- Closes a hand hole in the side of a robot's cast-iron turret. Through the hole, a fitter reaches the rear bolts of a motor, perhaps once in some years.
- The hole is about 125 x 97 mm, with round corners, in the middle of a milled pad of about 173 x 143 mm.
- The pad's metal is deep enough for M6 threads.
- It must keep out dust, splashes and fingers. There is no oil or pressure behind it.
- No load but a knock or a lean.
- It must come off with a hex key, and must not overhang the pad.
- 1,000 a year.

Nothing presses on this cover, so a flat sheet will do. I take 3 mm of S235: stiff enough over a 125 mm hole to be leant on, and to lie flat between four screws without a folded edge. A press tool isn't worth it at 1,000 a year, so the sheet is laser-cut, holes and all, and painted.

The outline is 170 x 140 mm with corners of 10 mm. That stays about 1.5 mm inside the pad's edge all round, and laps the hole by more than 20 mm, which is enough against dust and splashes on a milled face.

The four holes are 6.6 mm wide for M6 screws and stand at 148 x 118 mm. Each lies 11 mm from the sheet's edges, and its thread keeps clear of the hand hole.

The model, in CadQuery:

```python
"""Hand cover."""

import cadquery as cq


def four(da, db, a=0, b=0):
    return [(a - da, b - db), (a + da, b - db), (a + da, b + db), (a - da, b + db)]


CLEAR = {3: 3.4, 4: 4.5, 5: 5.5, 6: 6.6, 8: 9, 10: 11, 12: 13.5, 16: 17.5, 20: 22}
HATCH_THICK = 3
HAND_SCREWS = four(74, 59)


def make_hand_cover():
    return (
        cq.Workplane("XY")
        .box(170, 140, HATCH_THICK, centered=(True, True, False))
        .edges("|Z")
        .fillet(10)
        .faces(">Z")
        .workplane(origin=(0, 0, HATCH_THICK))
        .pushPoints(HAND_SCREWS)
        .hole(CLEAR[6])
    )


result = make_hand_cover()
```
